A drone's camera gimbal, about 1.9 kg, hangs from soft dampers, and this plate joins them to its pan motor. Datum: the pan axis, with y forward. Eight silicone dampers with 8 mm necks, grooved for a 2 mm wall, sit at (±43, ±20) and (±20, ±41). Safety ties run through the four side dampers and round the plate's edge, which they can reach up to 10 mm outside the dampers' centres. The motor's base, below, has four M3 threads on a 36 mm circle at 45°. An encoder board on top has 2.2 mm holes at (0, ±9.5) and must face the shaft's magnet. A post that limits pan hangs at (0, −32) on an M3 screw. Landing shock is 3 g and motor torque peaks at 0.5 N m. Ten a year.

At 3 g the gimbal pulls with 1.9 × 9.81 × 3 = 56 N, about 7 N a damper. A flat sheet is enough, and the dampers' grooves set it at 2 mm. I laser-cut it from 6061-T6, then tumble it so that no sharp edge cuts the silicone, and anodise it.

The outline is 104 × 100 mm. That leaves 5 mm of metal outside each damper hole and puts the side edges 9 mm from the dampers' centres, within the ties' reach. Corners of 22 mm radius drop metal that carries nothing.

In the middle are four 3.4 mm motor holes and a 13 mm window through which the encoder sees the magnet. The board's two M2 threads are cut in the sheet itself; five turns hold so light a board. One more M3 hole takes the stop post, and there are three plain 12 mm holes.

The model, in build123d:

```python
"""Lower isolator plate."""

import math
from build123d import *

M3_CLEAR = 3.4
M2 = 2
PLATE_T = 2
DRIVE_BASE_CIRCLE = 36
ENCODER_HOLES = 19
ENCODER_WINDOW = 13
ISOLATOR_W = 104
ISOLATOR_L = 100
DAMPER_NECK = 8
DAMPERS = [(sx * x, sy * y) for x, y in ((43, 20), (20, 41)) for sx in (1, -1) for sy in (1, -1)]
PAN_STOP_R = 32


def polar(radius, angle):
    return radius * math.cos(math.radians(angle)), radius * math.sin(math.radians(angle))


def bolt_circle(diameter):
    return [polar(diameter / 2, angle) for angle in (45, 135, 225, 315)]


def holes(points, diameter):
    """Cuts round holes in the sketch that is open."""
    with Locations(*points):
        Circle(diameter / 2, mode=Mode.SUBTRACT)


ENCODER_TAPS = [(0, s * ENCODER_HOLES / 2) for s in (1, -1)]


def motor_seat():
    """Cuts the holes for a gimbal motor's base and its encoder board in the sketch that is open."""
    holes(bolt_circle(DRIVE_BASE_CIRCLE), M3_CLEAR)
    holes(ENCODER_TAPS, M2)
    Circle(ENCODER_WINDOW / 2, mode=Mode.SUBTRACT)


with BuildPart() as piece:
    with BuildSketch():
        RectangleRounded(ISOLATOR_W, ISOLATOR_L, 22)
        holes(DAMPERS, DAMPER_NECK)
        holes([(0, -PAN_STOP_R)], M3_CLEAR)
        motor_seat()
        holes([(s * 32, 0) for s in (1, -1)] + [(0, 33)], 12)
    extrude(amount=PLATE_T)

result = piece.part
```
